Bolted to a robot's flange, this cover closes the air cylinder of a compensation unit and carries everything below it: 860 N of air force at 8 bar, and 11 N m from a swung payload. Measured from the centre of its underside, the housing offers a 34×1.5 O-ring, M5 countersunk screws with 9.3 mm heads at (24.5, 9) and its quarter turns, and 3 mm dowels standing 4 mm high at ±(10, 25); at (±23.25, ±23.25), 13.95 mm sleeves rise 2.5 mm, 11.6 mm ball cages 2.75 mm and 8 mm pillars 7.5 mm. The robot, at most 10 mm higher, has a 31.5 H7 recess, M6 threads on the axes at radius 25 for 16 mm screws whose 10 mm heads pull from below, and a 6 mm pin at 45 or 225 degrees on the same circle, needing 6 mm of hole; 800 covers a year, some splashed with coolant.

The M6 screws fix the thickness: 9 mm of cover leaves 7 mm of a 16 mm screw for the robot's thread. I mill it from 7075-T6 plate in two set-ups, one for each face, and hard anodise it. The pin and dowel holes are reamed before that and plugged in the bath: the layer would narrow them by 0.03 mm, which leaves the pin holes at 5.97 mm, under H7, and the dowel holes at 3.00 mm, tight on the dowels.

The boss is milled to 31.455 mm and grows to 31.485 mm with the layer, inside h7. Pockets 14.5 mm wide and 3 mm deep take the sleeve ends. Two of them cut into the robot's pin holes from below, so they are no deeper, and 6 mm of pin hole remains. Above them 8.3 mm holes go on, which pass the pillars and stop the cages.

The countersinks start 1 mm down, so the M5 heads lie 1 mm under the robot's face. The dowel holes are 0.03 mm oversize, and the cover lifts off by hand. The middle of the underside stays plain to close the cylinder.

The part in CadQuery (millimetres):

```python
"""Cover."""

import math

import cadquery as cq

WIDTH = 63
CORNER_R = 7
COVER_H = 9
EDGE = 0.5  # chamfer on outer edges
SEAM = 0.2  # chamfer on each side of the cover's seam
LEAD_IN = 0.3  # chamfer at the mouths of seats and pockets
ANODISE = 0.03  # hard layer; half of it grows outward, so a diameter changes by this much
FLANGE_PCD = 50
FLANGE_HOLE = 6.6
BOSS_D = 31.5  # h7 on the cover, H7 in the robot's recess
BOSS_FIT = 0.015  # off the finished boss, which puts it in the middle of h7
BOSS_CUT = BOSS_D - BOSS_FIT - ANODISE  # as milled, with room for the layer
BOSS_H = 3
FLANGE_PIN_D = 6  # H7
FLANGE_PIN_ANGLE = 45
COVER_SCREW_AT = (24.5, 9)
COVER_HOLE = 5.5
SINK_D = 10.5
SINK_DEPTH = 1  # the 90 degree countersink starts this far down
DOWEL_AT = (10, 25)
DOWEL_D = 3
DOWEL_L = 10
DOWEL_IN = 6  # pressed this far into the housing, and trapped between two blind holes
DOWEL_SLIP = 0.03  # the cover's holes are reamed oversize, so that it lifts off by hand
DOWEL_SPARE = 1
GUIDE_AT = (23.25, 23.25)
GUIDE_ROOM_D = 8.3  # the pillars rise into these holes of the cover
SLEEVE_ROOM_D = 14.5  # the sleeves end in these pockets of the cover
SLEEVE_ROOM_DEPTH = 3  # leaves the robot's pin 6 mm of its hole


def around(point, count=4):
    """The point, and its copies turned evenly about the unit's axis."""
    x, y = point
    turns = [2 * math.pi * k / count for k in range(count)]
    return [(x * math.cos(a) - y * math.sin(a), x * math.sin(a) + y * math.cos(a)) for a in turns]


COVER_SCREWS = around(COVER_SCREW_AT)
DOWELS = around(DOWEL_AT, 2)
GUIDES = around(GUIDE_AT)


def seats(points, d, depth, lead_in=LEAD_IN):
    """Cutters for flat-bottomed holes with chamfered mouths, drilled upward from the seam."""
    cutter = (
        cq.Workplane("XZ")
        .polyline([(0, 0), (d / 2 + lead_in, 0), (d / 2, lead_in), (d / 2, depth), (0, depth)])
        .close()
        .revolve()
        .val()
    )
    return cq.Workplane("XY").pushPoints(points).eachpoint(lambda loc: cutter.moved(loc), True)


top = cq.Workplane("XY", origin=(0, 0, COVER_H))
sink = cq.Workplane("XY", origin=(0, 0, COVER_H - SINK_DEPTH))

cover = (
    cq.Workplane("XY")
    .box(WIDTH, WIDTH, COVER_H, centered=(True, True, False))
    .edges("|Z")
    .fillet(CORNER_R)
    .faces(">Z")
    .edges()
    .chamfer(EDGE)
    .faces("<Z")
    .edges()
    .chamfer(SEAM)
)
cover = cover.union(top.circle(BOSS_CUT / 2).extrude(BOSS_H)).faces(">Z").edges().chamfer(EDGE)

cover = (
    cover.copyWorkplane(top)
    .pushPoints(GUIDES)
    .hole(GUIDE_ROOM_D)
    .polarArray(FLANGE_PCD / 2, 0, 360, 4)
    .hole(FLANGE_HOLE)
    .polarArray(FLANGE_PCD / 2, FLANGE_PIN_ANGLE, 360, 2)
    .cskHole(FLANGE_PIN_D, FLANGE_PIN_D + 2 * SEAM, 90)
    .pushPoints(COVER_SCREWS)
    .hole(SINK_D, SINK_DEPTH)
    .copyWorkplane(sink)
    .pushPoints(COVER_SCREWS)
    .cskHole(COVER_HOLE, SINK_D, 90)
)

cover = cover.cut(seats(GUIDES, SLEEVE_ROOM_D, SLEEVE_ROOM_DEPTH))
cover = cover.cut(seats(DOWELS, DOWEL_D + DOWEL_SLIP, DOWEL_L - DOWEL_IN + DOWEL_SPARE))

result = cover
```
